The upper housing of a micro servo covers the gears, carries the output and bolts the servo down. Take z = 0 at its lower edge and x = 0 at mid-length.

The output axis is x = -5.3. On it turns a 9.6 mm wheel, z = 5.3 to 8.3, with a lug above it (1.4 mm wide, 4.75 mm radius, up to z = 9.25) that must be stopped 95° either side of the -x direction with 55 N. A bush, 5.93 mm across and 1.2 mm long, sits at z = 9.4 and takes 61 N sideways. A 1.0 mm gear pin at x = 0.55 ends at z = 10.4 and pushes with 38 N. It carries a 9.6 mm wheel up to z = 5.1 and a 3.24 mm pinion up to z = 8.5. A 2.94 mm motor pinion turns at x = 6.1, up to z = 1.5.

The middle case below locates the housing by two lips, 0.6 mm high, that enter its mouth: a round one of 5.05 mm radius about the output axis, at the -x end, and a straight one, 5.8 mm wide, whose outer face is at x = 10.35.

Two 1.2 mm screws come from below at (-9.8, 4.5) and (9.8, -4.5), reaching z = 5.1. The servo rests on a plate at z = 0, over a 23.3 mm opening, on two 2 mm screws 27.9 mm apart. Horns turn above z = 11.2. We need 1,000,000 yearly.

Everything inside enters from below, so the case is a polycarbonate moulding open at the bottom and parted at the underside of its ears. The ears are 2.4 mm thick and span 32.4 mm, with 2.4 mm holes slotted to the ends.

Only the output with its bush, the pinion and the pin need height. The roof therefore stays at z = 6.6, and a 12 mm turret with a 5.4 mm pin boss blended into it rises to 11.1.

The bush presses into a 5.9 mm seat from inside, backed by a shoulder, so horn loads can't pull it out upward. The pin's upper end sits in a blind hole in the boss.

Two ribs hang from the turret's ceiling. The lug overlaps them by 1.7 × 0.75 mm, which makes 55 N into 43 MPa, bearable for this plastic.

The screws form their own threads in 1.0 mm pilots, 5.7 mm deep. Each pilot has a lead-in for the robot.

CAD program (build123d, mm):

```python
"""Top case. Its lower edge, the brief's z = 0, lies at z = 17.4 here; x and y are the brief's."""

from math import radians, tan
from build123d import *

LENGTH, WIDTH = 22.8, 12.2
WALL, THICK_WALL = 1.0, 1.1  # the middle case and the roof take the thicker
DRAFT = 0.5
DECK_Z = 17.4  # middle case to top case
SHOULDER_Z = 24.0
TURRET_Z = 28.5
TURRET_R = 6.0
PIN_BOSS_R = 2.7
EDGE_R = 0.25
BLEND_R = 0.8
INSIDE_R, SEAT_LEAD, SLIP = 0.3, 0.3, 0.05  # inside corners, lead-in of a seat, room over the pin's end
CLEAR = 0.15  # between a moulded face and what must not bear on it
EAR_SPAN, EAR_T, EAR_R = 32.4, 2.4, 0.5
EAR_PITCH, EAR_HOLE, EAR_SLOT = 27.9, 2.4, 1.1  # for two 2 mm mounting screws
MARK_D, MARK_DEPTH = 2.2, 0.05  # ejector marks
ROOF_MARK_X, ROOF_MARK_Y, EAR_MARK_Y = 7.4, 2.1, 3.7
RECESS_Z = 1.5
END_X, SIDE_Y = LENGTH / 2, WIDTH / 2
ROOM_X, ROOM_Y = END_X - WALL, SIDE_Y - WALL
ROOF_Z = SHOULDER_Z - THICK_WALL
SCREW_D = 1.2
SCREW_L = 21.0
SCREW_X, SCREW_Y = 9.8, 4.5
SCREW_PILOT = 1.0
POST_R = 1.55
SCREW_HOLES = [(sx * SCREW_X, sy * SCREW_Y) for sx in (-1, 1) for sy in (-1, 1)]
MODULE = 0.3
MESH_2 = MESH_4 = (MODULE, 8, 31, 0.5)
PINION_ADDENDUM = 1.4  # in modules: the pinions are topped, which keeps a land on their teeth
OUTPUT_X = -END_X + SIDE_Y
PIN_X = OUTPUT_X + MESH_4[0] * (MESH_4[1] + MESH_4[2]) / 2
END_PLAY = 0.1
PIN_SEAT_Z = 26.0
PIN_D, PIN_L, PIN_Z = 1.0, 12.0, 15.8  # hardened, ground pin, a push fit between two blind seats
LUG_W = 1.4
STOP_W = 1.4
STOP_R = 3.05
STOP_Z = 25.9
STOP_ANGLE = 95
BUSH_SEAT_D = 5.9
BUSH_Z = 26.8
BUSH_L = 1.2
CEILING_Z, TURRET_HOLE, BUSH_RING_D = 27.4, 5.2, 7.7
RING_Z = BUSH_Z + END_PLAY
UP = (Align.CENTER, Align.CENTER, Align.MIN)


def lean(height):
    """How far a drafted wall leans over that height."""
    return height * tan(radians(DRAFT))


def drafted(sketch, height, angle=DRAFT):
    """A level sketch extruded up or down, narrowing by the mould's draft."""
    neutral = Plane((0, 0, sketch.bounding_box().min.Z), z_dir=(0, 0, height))
    solids = []
    for face in sketch.faces():
        with BuildPart() as prism:
            extrude(face, abs(height), dir=neutral.z_dir)
            draft(prism.faces().filter_by(Axis.Z, reverse=True), neutral, angle)
        solids.append(prism.part)
    return solids


def tip_diameter(module, teeth, shift):
    return module * (teeth + 2 * (PINION_ADDENDUM if shift > 0 else 1 + shift))


def pinion_diameter(mesh):
    module, teeth, _, shift = mesh
    return tip_diameter(module, teeth, shift)


with BuildPart() as room:
    # the gear room is round at the output's end, and has a screw post in each corner of the other
    with BuildSketch(Plane.XY.offset(DECK_Z), mode=Mode.PRIVATE) as plan:
        with Locations((OUTPUT_X - 0.5, 0)):
            Rectangle(ROOM_X - OUTPUT_X + 0.5, 2 * ROOM_Y, align=(Align.MIN, Align.CENTER))
    add(drafted(plan.sketch, ROOF_Z - DECK_Z))
    fillet(room.edges().group_by(Axis.Z)[-1], INSIDE_R)
    with Locations((OUTPUT_X, 0, DECK_Z)):
        Cone(ROOM_Y - 0.01, ROOM_Y - 0.01 - lean(CEILING_Z - DECK_Z), CEILING_Z - DECK_Z, align=UP)
    fillet(room.edges().sort_by(Axis.Z)[-1], INSIDE_R)
    root_r = POST_R + lean(ROOF_Z - DECK_Z)
    with BuildSketch(Plane.XY.offset(ROOF_Z), mode=Mode.PRIVATE) as plan:
        with Locations((SCREW_X + root_r, 0)):
            with GridLocations(0, 2 * (SCREW_Y + root_r), 1, 2):
                RectangleRounded(4 * root_r, 4 * root_r, root_r)
    add(drafted(plan.sketch, DECK_Z - ROOF_Z), mode=Mode.SUBTRACT)
    # ring round the bush, upper seat of the gear pin and the two stop ribs
    with Locations((OUTPUT_X, 0, RING_Z)):
        Cylinder(BUSH_RING_D / 2, WALL, align=UP, mode=Mode.SUBTRACT)
    with Locations((PIN_X, 0, PIN_SEAT_Z)):
        Cylinder(PIN_BOSS_R, CEILING_Z - PIN_SEAT_Z, align=UP, mode=Mode.SUBTRACT)
    for side in (-1, 1):
        with Locations(Location((OUTPUT_X, 0, STOP_Z), (0, 0, side * (180 - STOP_ANGLE)))):
            with Locations((STOP_R, -side * (LUG_W + STOP_W) / 2, 0)):
                Box(ROOM_Y - STOP_R, STOP_W, CEILING_Z - STOP_Z, align=(Align.MIN, Align.CENTER, Align.MIN), mode=Mode.SUBTRACT)
    # room for pinion C
    with Locations((PIN_X, 0, ROOF_Z)):
        Cylinder(pinion_diameter(MESH_4) / 2 + CLEAR, PIN_SEAT_Z - ROOF_Z, align=UP)
with BuildPart() as case:
    with BuildSketch(Plane.XY.offset(DECK_Z), mode=Mode.PRIVATE) as plan:
        RectangleRounded(LENGTH, WIDTH, EAR_R)
    add(drafted(plan.sketch, SHOULDER_Z - DECK_Z))
    fillet(case.edges().group_by(Axis.Z)[-1], EDGE_R)
    # turret and pin boss, blended into each other
    with BuildPart(mode=Mode.PRIVATE) as turret:
        with BuildSketch(Plane.XY.offset(ROOF_Z), mode=Mode.PRIVATE) as plan:
            for x, radius in ((OUTPUT_X, TURRET_R), (PIN_X, PIN_BOSS_R)):
                with Locations((x, 0)):
                    Circle(radius)
            fillet([corner for corner in plan.vertices() if abs(corner.Y) > WALL], BLEND_R)
        add(drafted(plan.sketch, TURRET_Z - ROOF_Z))
        fillet(turret.edges().group_by(Axis.Z)[-1], EDGE_R)
    add(turret.part)
    # ears with their slotted holes
    with BuildPart(mode=Mode.PRIVATE) as ears:
        with BuildSketch(Plane.XY.offset(DECK_Z), mode=Mode.PRIVATE) as plan:
            RectangleRounded(EAR_SPAN, WIDTH, EAR_R)
        add(drafted(plan.sketch, EAR_T))
        fillet(ears.edges().group_by(Axis.Z)[-1], EDGE_R)
    add(ears.part)
    with BuildSketch(Plane.XY.offset(DECK_Z)):
        with GridLocations(EAR_PITCH, 0, 2, 1):
            Circle(EAR_HOLE / 2)
        with GridLocations(EAR_SPAN, 0, 2, 1):
            Rectangle(EAR_SPAN - EAR_PITCH, EAR_SLOT)
    extrude(amount=EAR_T, mode=Mode.SUBTRACT)
    add(room.part, mode=Mode.SUBTRACT)
    # spline hole, and bush seat, pin hole and screw pilots, these three each with a lead-in
    with Locations((OUTPUT_X, 0, BUSH_Z)):
        Cylinder(BUSH_SEAT_D / 2, BUSH_L, align=UP, mode=Mode.SUBTRACT)
        Cone((BUSH_SEAT_D + SEAT_LEAD) / 2, BUSH_SEAT_D / 2, SEAT_LEAD, align=UP, mode=Mode.SUBTRACT)
        Cylinder(TURRET_HOLE / 2, TURRET_Z - BUSH_Z, align=UP, mode=Mode.SUBTRACT)
    with Locations((PIN_X, 0, PIN_SEAT_Z)):
        Cylinder(PIN_D / 2, PIN_Z + PIN_L + SLIP - PIN_SEAT_Z, align=UP, mode=Mode.SUBTRACT)
        Cone((PIN_D + SEAT_LEAD) / 2, PIN_D / 2, SEAT_LEAD, align=UP, mode=Mode.SUBTRACT)
    with Locations(*[(x, y, DECK_Z) for x, y in SCREW_HOLES]):
        Cylinder(SCREW_PILOT / 2, RECESS_Z + SCREW_L + 0.6 - DECK_Z, align=UP, mode=Mode.SUBTRACT)
        Cone(SCREW_D / 2, SCREW_PILOT / 2, SEAT_LEAD, align=UP, mode=Mode.SUBTRACT)
    # ejector marks under the roof and the ears
    with Locations((ROOF_MARK_X, 0, ROOF_Z)):
        with GridLocations(0, 2 * ROOF_MARK_Y, 1, 2):
            Cylinder(MARK_D / 2, MARK_DEPTH, align=UP, mode=Mode.SUBTRACT)
    with Locations((0, 0, DECK_Z)):
        with GridLocations(EAR_PITCH, 2 * EAR_MARK_Y, 2, 2):
            Cylinder(MARK_D / 2, MARK_DEPTH, align=UP, mode=Mode.SUBTRACT)

result = case.part
```
